- One half of the cover round a potato peeler's outlet. It turns the thrown batch down into a bin and keeps hands off the door's mechanism. The opposite half meets it at y = 0.
- Datum: drum axis and drum base; x outward, z up.
- It fits against a chute whose side is at y 101.5, with M6 screws at x 279, z 507 and 672. The chute's floor ends at x 342, z 438, sloping 30°.
- A door catch's M6 screw passes at x 311, z 543, adjustable by 1.5 mm either way in x.
- An M12 sensor looks in at x 372, z 596.
- A hand lever inside swings out to x 404 and must be reached from above.
- Potatoes up to 90 mm; stay above z 340 for the bin.
- Wet; 300 a year.

The batch comes off the chute with some speed, so the front must stop it and still leave room to fall. I put the inside of the front at x 474. That is 132 mm beyond the chute's end, enough for a 90 mm potato, and 70 mm beyond the lever. The lower edge is at z 350, well below the chute's lip, so the batch leaves downward. The top stays open for the hand.

The half is one piece of 1.5 mm 304, laser-cut and folded, with a 6 mm inside radius at the front corner where a cloth must reach. The front panel runs to y = 0, ready to weld to the other half.

Below the chute the rear edge would be a free, sharp sheet edge, so it turns inward by 15 mm from z 358 to 428. The top edge, where the hand reaches in, and the lower edge over the bin are just as free, and left square they could cut a wet hand. So the sheet's free edges are rounded to a radius of 0.5 mm on both faces before it is folded. Only the edge at y = 0 stays square, for the weld. I ask the opposite half's designer for the same radius, so that the rounding runs on across the weld. The catch gets a slot, 3 mm longer than wide, and the sensor a 12.5 mm hole.

CAD program (CadQuery, mm):

```python
"""Far guard. Outward is -x here, so the brief's x values appear as negative."""

from math import cos, radians, sin
import cadquery as cq

R = 238
SHEET = 1.5
CLEAR = {3: 3.4, 4: 4.5, 5: 5.5, 6: 6.6, 8: 9}  # holes for screws
SHELL_TOP = 764
CHUTE_W = 203
GUARD_FRONT, GUARD_BEND, GUARD_RETURN, GUARD_RETURN_Z = -476, 6, (-338, 15), (358, 428)
GUARD_EDGE = 0.5  # radius of the free edges, for the hand; the return's short ends get it too, but are drawn square
GUARD_SIDE = [(GUARD_FRONT, 350), (-342, 350), (-342, 438), (-267, 481), (-267, 684), (-284, 684), (-466, 654), (GUARD_FRONT, 654)]
GUARD_SCREWS = [(-279, 672), (-279, 507)]
CATCH = (-311, 543)
CROSSBAR = (-266, 566)
LEVER_RISE = 16
MAGNET_AT = 110
DOOR_SWITCH = (CROSSBAR[0] - MAGNET_AT * cos(radians(LEVER_RISE)), CROSSBAR[1] + MAGNET_AT * sin(radians(LEVER_RISE)))  # it faces the locked lever's magnet


def catch_slot():
    """The catches are set in slots, for the squeeze of the door's seal."""
    return cq.Workplane("XZ").center(*CATCH).slot2D(3 + CLEAR[6], CLEAR[6]).extrude(-CHUTE_W)


def guard_half():  # in two halves, welded up the front
    inside, outside = CHUTE_W / 2, CHUTE_W / 2 + SHEET
    bend = GUARD_BEND + SHEET
    sheet = (
        cq.Workplane("XY")
        .moveTo(GUARD_FRONT, 0)
        .lineTo(GUARD_FRONT, outside - bend)
        .tangentArcPoint((bend, bend))
        .lineTo(-R, outside)
        .lineTo(-R, inside)
        .lineTo(GUARD_FRONT + bend, inside)
        .tangentArcPoint((-GUARD_BEND, -GUARD_BEND))
        .lineTo(GUARD_FRONT + SHEET, 0)
        .close()
        .extrude(SHELL_TOP)
    )
    outline = (
        cq.Workplane("XZ")
        .polyline(GUARD_SIDE)
        .close()
        .extrude(-CHUTE_W)
        .edges("|Y")
        .filter(lambda e: e.Center().x > GUARD_FRONT + 5)
        .fillet(7)
    )
    rounded = (  # from the front the rounding runs on along the whole outline; the edge at y = 0 stays square for the weld
        sheet.intersect(outline)
        .edges("|Y")
        .filter(lambda e: e.Center().x < GUARD_FRONT + 2 * SHEET)
        .fillet(GUARD_EDGE)
    )

    x = GUARD_RETURN[0] + SHEET / 2
    end = inside + SHEET / 2 - GUARD_RETURN[1]
    flange = (
        cq.Workplane("XY", origin=(0, 0, GUARD_RETURN_Z[0]))
        .moveTo(GUARD_RETURN[0] - 10, outside)
        .lineTo(x - 2 * SHEET, outside)
        .tangentArcPoint((2 * SHEET, -2 * SHEET))
        .lineTo(x, end)
        .lineTo(x - SHEET, end)
        .lineTo(x - SHEET, inside - SHEET)
        .tangentArcPoint((-SHEET, SHEET))
        .lineTo(GUARD_RETURN[0] - 10, inside)
        .close()
        .extrude(GUARD_RETURN_Z[1] - GUARD_RETURN_Z[0])
        .edges("|Z and <Y")
        .fillet(GUARD_EDGE)
    )

    screws = cq.Workplane("XZ").pushPoints(GUARD_SCREWS).circle(CLEAR[6] / 2).extrude(-CHUTE_W)
    return rounded.union(flange).cut(screws).cut(catch_slot())


door_switch = cq.Workplane("XZ").center(*DOOR_SWITCH).circle(6.25).extrude(-CHUTE_W)

result = guard_half().cut(door_switch)
```
